- Job: the soft, airtight cup between the limb and the rigid outer socket of an artificial leg. Suction holds it on the limb, and the leg hangs on it in swing: about 65 N at rest, more when swung.
- Datum: centre of the outer socket's underside, z up.
- Outer socket: wall 4.5 mm; inside, ellipses of 153 × 143 mm at z 71, 189 × 169 at z 141 and 223 × 195 at the rim, near z 198. The rim tilts 16° down to the rear (+x) and 4.8° down to the outer side (-y).
- Floor: a metal anchor, flat at z 10, with a dish rising to radius 47 at z 20.
- A clamping plug with a 20 mm stem passes the floor on the axis. Its head is 50 mm across.
- A suction valve snaps into the wall on the inner side, at y 68, z 44, pointing 22° downward. It needs a 16 mm hole and grips a wall of about 1.4 mm.
- A soft trim grips both rims together, 7 mm thick.
- Sweat and daily washing; must lift out for service.
- 150 a year, each to its wearer's shape.

Every limb differs, so the cup is drape-formed over a shape and not moulded. Soft LDPE gives with the limb and bears sweat. The cup is deep: its surface of about 1,000 cm² is drawn from a mouth of 330 cm². So a 4 mm sheet, clamped just outside the mouth, thins to about 1.4 mm on average, which is the wall the valve's groove needs.

I leave 1 mm between this cup and the outer socket, because formed walls scatter. With a 4.5 mm outer wall the rims then add up to 6.9 mm, right for the trim. Low down the form draws in by up to 2.5 mm more, to clear the anchor's dish.

The floor is flat at z 10, so the plug's head can clamp it against the anchor. Its hole is 20.5 mm, a little over the stem. The 16 mm valve hole is drilled along the valve's axis. The top is trimmed along the outer socket's sloping rim, so one trim covers both.

The part in build123d (millimetres):

```python
"""Inner socket."""

import math
from build123d import *

SOCKET_ROWS = [  # height, centre x, half length, half width, tilt
    (0, 0, 29, 29, 0), (6, 0, 39, 39, 0), (14, 0, 50, 50, 0), (26, 0, 61, 59, 0), (44, 0, 71, 68, 1), (70, 0, 81, 76, 4), (104, 1, 90, 83, 8),
    (140, 3, 99, 89, 12), (172, 5, 107, 95, 15), (188, 5, 113, 99, 16), (197, 5, 116, 102, 16)]
SOCKET_LEAN = 0.3  # the rim also falls toward the outer side, by this share of the tilt
SOCKET_WALL = 4.5
LINER_WALL, LINER_GAP = 1.4, 1  # the inner socket; its gap takes up the scatter of forming
ANCHOR_BORE = 20
ANCHOR_T = 5.5
DISH_T = 2.5
DISH_ROWS = 3
VALVE_Z, VALVE_Y, VALVE_LEAN, VALVE_D = 44, 68, 22, 16  # suction valve on the inner side


def polar(r, degrees):
    return r * math.cos(math.radians(degrees)), r * math.sin(math.radians(degrees))


def at(x, y, z, out=(0, 0, 1)):
    """A place on a face, looking out of it: holes go in and screws stand there."""
    return Location(Plane((x, y, z), z_dir=out))


def hole(d, depth):
    Cylinder(d / 2, depth, align=(Align.CENTER, Align.CENTER, Align.MAX), mode=Mode.SUBTRACT)


def socket_plane(row, rise):
    z, x, _, _, tilt = row
    return Plane(Location((x, 0, z), (SOCKET_LEAN * tilt, tilt, 0))).offset(rise)


def socket_step(k, inset):
    """How far in and up a row lies in a form that is inset from the outer one."""
    low, high = SOCKET_ROWS[max(k - 1, 0)], SOCKET_ROWS[min(k + 1, len(SOCKET_ROWS) - 1)]
    return polar(inset, math.degrees(math.atan2(high[2] - low[2], high[0] - low[0])))


def socket_body(inset=0.0):
    """The socket's outer form, or a form inset from it, which runs out past the rim. Inside the wall it also clears the anchor's dish."""
    sections = []
    for k, (_, _, long, wide, _) in enumerate(SOCKET_ROWS):
        inward, rise = socket_step(k, inset + DISH_T * (inset > SOCKET_WALL) * 0.4 ** max(0, k + 1 - DISH_ROWS))
        with BuildSketch(socket_plane(SOCKET_ROWS[k], rise)) as section:
            Ellipse(long - inward, wide - inward)
        sections.append(section.sketch)
    with BuildPart() as body:
        loft(sections)
    return body.part


def socket_room(inset, floor):
    with BuildPart() as room:
        add(socket_body(inset))
        split(bisect_by=Plane.XY.offset(floor))
    return room.part


VALVE_PLACE = at(SOCKET_ROWS[4][1], VALVE_Y, VALVE_Z, (0, *polar(1, -VALVE_LEAN)))
LINER_INSET, LINER_Z = SOCKET_WALL + LINER_GAP, SOCKET_WALL + ANCHOR_T

with BuildPart() as liner:
    add(socket_room(LINER_INSET, LINER_Z))
    add(socket_room(LINER_INSET + LINER_WALL, LINER_Z + LINER_WALL), mode=Mode.SUBTRACT)
    split(bisect_by=socket_plane(SOCKET_ROWS[-1], 0), keep=Keep.BOTTOM)
    with Locations(VALVE_PLACE):
        hole(VALVE_D, 12)
    with Locations((0, 0, LINER_Z + LINER_WALL)):
        hole(ANCHOR_BORE + 0.5, LINER_WALL)

result = liner.part
```
